Electric leads and oil lines cross a welding machine's deck below its electrode wheels and need cover from hot spatter and drips. Measure from the deck's top, below the left rear corner of a base plate whose top is 29.5 mm up. The lead bundle, up to 32 mm thick, runs from 105 mm left to 535 mm right of that corner, centred 35 mm behind the plate's edge and 17 mm up. Oil lines run up to 52 mm behind the edge and 48 mm up. Two 15 mm sleeves pass forward over the plate, 78 and 385 mm to the right and 48 mm up. Two 6 mm motor leads pass forward beside the plate, up to 13 mm left of the corner and 10 mm up. Only the last 8 mm of the plate is free to stand on. Twelve are needed a year, and the cover must come off for service.

Spatter rules out a plastic cover, so this is 2 mm DC01, laser-cut and bent three times. At twelve a year it needs no tool of its own.

The front wall stands on the plate, between 2 and 4 mm from its rear edge, and needs no screws there. Its left 155 mm overhang the plate and end 29.5 mm above the deck, and the motor leads pass below. The rear wall reaches the deck and turns outward into a foot with three 5.5 mm holes for M5 screws. Removing those frees the cover.

Inside it is 76 mm wide and 73 mm high, which takes the bundle with the oil lines above it. The length of 750 mm covers the bundle's ends by 50 mm on the left and 60 mm on the right. Two slots 16 mm wide in the front wall pass the 15 mm sleeves. Closed holes would hold the cover until the lines were pulled out of them, so each slot is open to the wall's lower edge, 18.5 mm below the sleeve's centre, and the cover lifts off once its three screws are out. This leaves 11 mm open below each sleeve. Spatter comes from above the roof, so only a spark that bounces back off the plate can get in there. The ends stay open for the leads.

The model, in FreeCAD:

```python
"""Duct, in the machine's coordinates: the deck's top below the plate's left rear corner is at (575, 820, 260); x runs right, y back and z up."""

import math

import FreeCAD as App
import Part
from FreeCAD import Vector


def grid(us, vs):
    return [(u, v) for u in us for v in vs]


CLEAR = {3: 3.4, 4: 4.5, 5: 5.5, 6: 6.6, 8: 9, 10: 11, 12: 13.5, 16: 17.5}
SHEET = 2
BEND_R = 2
DECK_Z = 260
TABLE_T = 19.5  # plate of 20, ground on both sides
TABLE_PAD = (60, 10)  # three strips, milled level on the welded platform
Y_BASE_Z = DECK_Z + TABLE_PAD[1]
Y_FRONT = 50
Y_L = 770
DUCT_X, DUCT_Y, DUCT_Z, DUCT_HOLE = (420, 1170), (Y_FRONT + Y_L - 3, 895), 334, 16
DUCT_PATH = [(DUCT_Y[0], Y_BASE_Z + TABLE_T), (DUCT_Y[0], DUCT_Z), (DUCT_Y[1], DUCT_Z), (DUCT_Y[1], DECK_Z + 1), (DUCT_Y[1] + 25, DECK_Z + 1)]
DUCT_SCREWS, DUCT_HOLES = grid((460, 740, 1130), (DUCT_Y[1] + 15,)), grid((653, 960), (308,))


def folded(path, x):
    """The section of a bent sheet, from its middle line."""
    points = [Vector(x, y, z) for y, z in path]
    dirs = [(b - a).normalize() for a, b in zip(points, points[1:])]
    middle_r = BEND_R + SHEET / 2
    sides, starts, ends = [], [], []
    for offset in (SHEET / 2, -SHEET / 2):
        normals = [Vector(1, 0, 0).cross(d) * offset for d in dirs]
        start = points[0] + normals[0]
        starts.append(start)
        side = []
        for corner, d, e, n in zip(points[1:-1], dirs, dirs[1:], normals):
            r = middle_r - n.dot(e)  # smaller on the inside of the bend
            centre = corner + (e - d) * middle_r
            a, b = centre - e * r, centre + d * r
            mid = centre + (d - e) * (r / math.sqrt(2))
            side += [Part.LineSegment(start, a).toShape(), Part.Arc(a, mid, b).toShape()]
            start = b
        end = points[-1] + normals[-1]
        side.append(Part.LineSegment(start, end).toShape())
        ends.append(end)
        sides.append(side)
    first_end = Part.LineSegment(starts[1], starts[0]).toShape()
    last_end = Part.LineSegment(ends[0], ends[1]).toShape()
    return Part.Face(Part.Wire(sides[0] + [last_end] + sides[1][::-1] + [first_end]))


def slot(x, z, bottom):
    """A cutter through the front wall, round at the top."""
    r, y = DUCT_HOLE / 2, DUCT_Y[0] - SHEET
    a, b = Vector(x - r, y, bottom), Vector(x + r, y, bottom)
    c, d = Vector(x + r, y, z), Vector(x - r, y, z)
    edges = [
        Part.LineSegment(a, b).toShape(),
        Part.LineSegment(b, c).toShape(),
        Part.Arc(c, Vector(x, y, z + r), d).toShape(),
        Part.LineSegment(d, a).toShape(),
    ]
    return Part.Face(Part.Wire(edges)).extrude(Vector(0, 2 * SHEET, 0))


duct = folded(DUCT_PATH, DUCT_X[0]).extrude(Vector(DUCT_X[1] - DUCT_X[0], 0, 0))
cutters = [Part.makeCylinder(CLEAR[5] / 2, SHEET, Vector(x, y, DECK_Z)) for x, y in DUCT_SCREWS]
# open to the wall's lower edge, so the cover lifts off the sleeves
cutters += [slot(x, z, DUCT_PATH[0][1] - DUCT_HOLE) for x, z in DUCT_HOLES]
for cutter in cutters:
    duct = duct.cut(cutter)

result = duct
Part.show(result)
```
